Left end of a laser engraver's moving bridge; it carries the X motor.

- Datum: the guide rod's axis at mid-length. x toward the carriage, y rearward along the rod, z up.
- Guide: 6 mm rod, two ball bushes 12 x 19. Frame stops meet y = ±20.5.
- X rods: 6 mm, at y = ±12.5, z = 13. The carriage stops on x = 7.5.
- Motor: NEMA 17, flange at z = 33, axis x = 2, 24 mm shaft downward. Pulley 13 mm across, z = 13.3 to 28.3; belt 11 mm wide over both runs, leaving toward +x.
- Belt clamp: face x = -7.5, M3 at y = ±6, z = 10.5.
- Switch on the front: M3 at x = -3.5, z = 19.5 and 27.5.
- Frame switch, to be shaded: slot at x = 18.5, top z = -2.5, beam 2 mm ahead of the rear stop.
- Stopped carriage: fills x > 7.5 from z = 5.5 to 28.3, and ahead of y = -15.3 from z = -3.5. A notch in its face, 9 mm wide about y = 0 and 2.5 mm deep, clears the pulley, which reaches x = 8.5.
- Peak 26 N. 4,000 yearly.

Motor shelf, body and switch flag all keep one profile along y, so an extruded 6063 section gives them with little milling. It is cut 41 mm long, which makes its ends the stops. The body is 15 mm wide and the shelf 40 x 2.5 mm.

The pulley turns in a pocket 14.8 mm wide that opens through the inner face at full width, so the belt passes 1.9 mm clear on each side. The pocket leaves 2.1 mm of wall to the X rods. Below it, the hole for the shaft's end stops 2.5 mm above the bush bore.

The bush bore is 12.05 mm, for bonding; a press fit would pinch the balls. That leaves 1.5 mm of wall on each side. Set screws from both ends hold the X rods.

A thin toe carries a 2 mm fin down into the frame switch. Its front 6.5 mm is milled away, so it begins at y = -14, behind the stopped carriage.

The part in CadQuery (millimetres):

```python
"""Left end. The brief's datum lies at x = -77.5, y = 0, z = 192 here; the axes point the same way."""

import math
import cadquery as cq

FIELD = 100
OVERRUN = 2.5
TRAVEL = FIELD / 2 + OVERRUN
ROD_D = 6
BUSH_D = 12
LONG_BUSH_L = 35
BUSH_SEAT = BUSH_D + 0.05  # reamed, with room for the retaining compound
END_IN, END_W, END_L, END_LOW = TRAVEL + LONG_BUSH_L / 2, 15, 41, 184.5  # bridge ends
END_OUT = END_IN + END_W
Y_ROD_X, Y_ROD_Z = END_IN + END_W / 2, 192
X_ROD_Y, X_ROD_Z = 12.5, 205
BELT_PITCH = 2
PULLEY_TEETH = 16
PULLEY_R = PULLEY_TEETH * BELT_PITCH / math.tau
MOTOR_PITCH = 31
MOTOR_PILOT = 22
SHAFT_L = 24
MOTOR_HOLES = [(a * MOTOR_PITCH / 2, b * MOTOR_PITCH / 2) for a in (-1, 1) for b in (-1, 1)]
X_BELT_TEETH = 170
X_IDLER_X = 78.5
X_MOTOR_X = X_IDLER_X - (X_BELT_TEETH - PULLEY_TEETH) * BELT_PITCH / 2
X_MOTOR_Z = 225
SHELF_T = 2.5
SHELF_W = 40
POCKET_R = 7.4
POCKET_Z = 204.8
TOE_Z, TOE_T, TOE_LOW, TOE_SHORT = 190.5, 2, 185, 6.5  # its hanging fin shades the Y home switch
SHAFT_POCKET_W, SHAFT_POCKET_Z = 6.4, X_MOTOR_Z - SHAFT_L - 0.5
CLAMP_SCREWS = (6, 5.6)
CLAMP_OFF = CLAMP_SCREWS[1] - PULLEY_R
Y_BELT_Z = 202
SWITCH_PITCH = 8
SWITCH_BEAM, SWITCH_AHEAD = 10.5, 2  # a flag cuts its beam 2 ahead of the hard stop, and at the stop is still 2.5 clear of the slot's floor
X_SWITCH_Z, Y_SWITCH_X = 215.5, -59
FLAG_L = 10
FLAG_HOLE = (3.05, 4)
M3_HOLE = 3.4
SINK_BACK_HALF = 14

THREAD_PITCH = {1.6: 0.35, 2: 0.4, 2.5: 0.45, 3: 0.5, 4: 0.7, 5: 0.8, 9: 0.5, 12: 1}


def drill_depth(d, depth):
    """How deep the tap drill goes for a thread of that depth."""
    return round(depth + 3 * THREAD_PITCH[d], 1)


def tapped_hole(d, depth):
    """A blind thread that goes down from z = 0, with its tap drill's hole and point."""
    core, deep = (d - THREAD_PITCH[d]) / 2, drill_depth(d, depth)
    return (
        cq.Workplane("XZ")
        .polyline([(0, 0), (d / 2, 0), (d / 2, -depth), (core, -depth), (core, -deep), (0, -deep - 0.6 * core)])
        .close()
        .revolve(360, (0, 0), (0, 1))
        .val()
    )


def tapped_holes(workplane, points, d, depth):
    """Tapped holes at points of a workplane."""
    hole = tapped_hole(d, depth)
    return workplane.pushPoints(points).eachpoint(lambda loc: hole.moved(loc), True)


TOE_W = END_IN + Y_SWITCH_X + TOE_T / 2
CLAMP_TAP = 5.5
SWITCH_TAP = 5
FLAG_OUT = FLAG_L - FLAG_HOLE[1]
X_SWITCH_X = SWITCH_AHEAD - SWITCH_BEAM - (TRAVEL + SINK_BACK_HALF + FLAG_OUT)
X_SWITCH_AT = [(X_SWITCH_X, X_SWITCH_Z + s * SWITCH_PITCH / 2) for s in (-1, 1)]

# workplanes on the end's faces, each with its normal outward
front = cq.Workplane("XZ", origin=(0, -END_L / 2, 0))  # local x, y are x, z
back = cq.Workplane("ZX", origin=(0, END_L / 2, 0))  # local x, y are z, x
outer = cq.Workplane(cq.Plane((-END_OUT, 0, 0), (0, -1, 0), (-1, 0, 0)))  # local x, y are -y, z
top = cq.Workplane("XY", origin=(X_MOTOR_X, 0, X_MOTOR_Z))

# the extruded section, with the motor's shelf and a toe
end = (
    cq.Workplane("XZ")
    .polyline(
        [
            (-END_OUT, END_LOW),
            (-END_IN, END_LOW),
            (-END_IN, TOE_Z),
            (Y_SWITCH_X - TOE_T / 2, TOE_Z),
            (Y_SWITCH_X - TOE_T / 2, TOE_LOW),
            (Y_SWITCH_X + TOE_T / 2, TOE_LOW),
            (Y_SWITCH_X + TOE_T / 2, TOE_Z + TOE_T),
            (-END_IN, TOE_Z + TOE_T),
            (-END_IN, X_MOTOR_Z - SHELF_T),
            (X_MOTOR_X + SHELF_W / 2, X_MOTOR_Z - SHELF_T),
            (X_MOTOR_X + SHELF_W / 2, X_MOTOR_Z),
            (X_MOTOR_X - SHELF_W / 2, X_MOTOR_Z),
            (X_MOTOR_X - SHELF_W / 2, X_MOTOR_Z - SHELF_T),
            (-END_OUT, X_MOTOR_Z - SHELF_T),
        ]
    )
    .close()
    .extrude(END_L / 2, both=True)
)

end = (
    end.copyWorkplane(front)
    .pushPoints([(-Y_ROD_X, Y_ROD_Z)])
    .cskHole(BUSH_SEAT, BUSH_D + 0.6, 90, END_L / 2)
    .copyWorkplane(back)
    .pushPoints([(Y_ROD_Z, -Y_ROD_X)])
    .cskHole(BUSH_SEAT, BUSH_D + 0.6, 90, END_L / 2)
    .copyWorkplane(outer)
    .pushPoints([(-X_ROD_Y, X_ROD_Z), (X_ROD_Y, X_ROD_Z)])
    .hole(ROD_D, END_W)
    # set screws on the X rods
    .copyWorkplane(front)
    .pushPoints([(-Y_ROD_X, X_ROD_Z)])
    .hole(3, END_L / 2 - X_ROD_Y)
    .copyWorkplane(back)
    .pushPoints([(X_ROD_Z, -Y_ROD_X)])
    .hole(3, END_L / 2 - X_ROD_Y)
)
end = end.cut(tapped_holes(outer, [(s * CLAMP_SCREWS[0], Y_BELT_Z + CLAMP_OFF) for s in (-1, 1)], 3, CLAMP_TAP))

end = (
    end.copyWorkplane(top)
    .pushPoints([(0, 0)])
    .hole(MOTOR_PILOT + 0.1, SHELF_T)
    .copyWorkplane(top)
    .pushPoints([(0, 0)])
    .hole(SHAFT_POCKET_W, X_MOTOR_Z - SHAFT_POCKET_Z)  # room for the shaft's end
    .copyWorkplane(top)
    .pushPoints(MOTOR_HOLES)
    .hole(M3_HOLE, SHELF_T)
)

# Room for the X pulley. It opens through the inner face at its full width, so that both runs of the belt pass clear
pulley_pocket = (
    cq.Workplane("XY", origin=(0, 0, POCKET_Z))
    .moveTo(-END_IN, -POCKET_R)
    .lineTo(X_MOTOR_X, -POCKET_R)
    .threePointArc((X_MOTOR_X - POCKET_R, 0), (X_MOTOR_X, POCKET_R))
    .lineTo(-END_IN, POCKET_R)
    .close()
    .extrude(X_MOTOR_Z - POCKET_Z)
)
end = end.cut(pulley_pocket)

# carriage and holder pass the toe
end = end.cut(
    cq.Workplane("XY")
    .box(TOE_W, TOE_SHORT, TOE_Z + TOE_T - TOE_LOW, centered=False)
    .translate((-END_IN, -END_L / 2, TOE_LOW))
)
end = end.cut(tapped_holes(front, X_SWITCH_AT, 3, SWITCH_TAP))

result = end
```
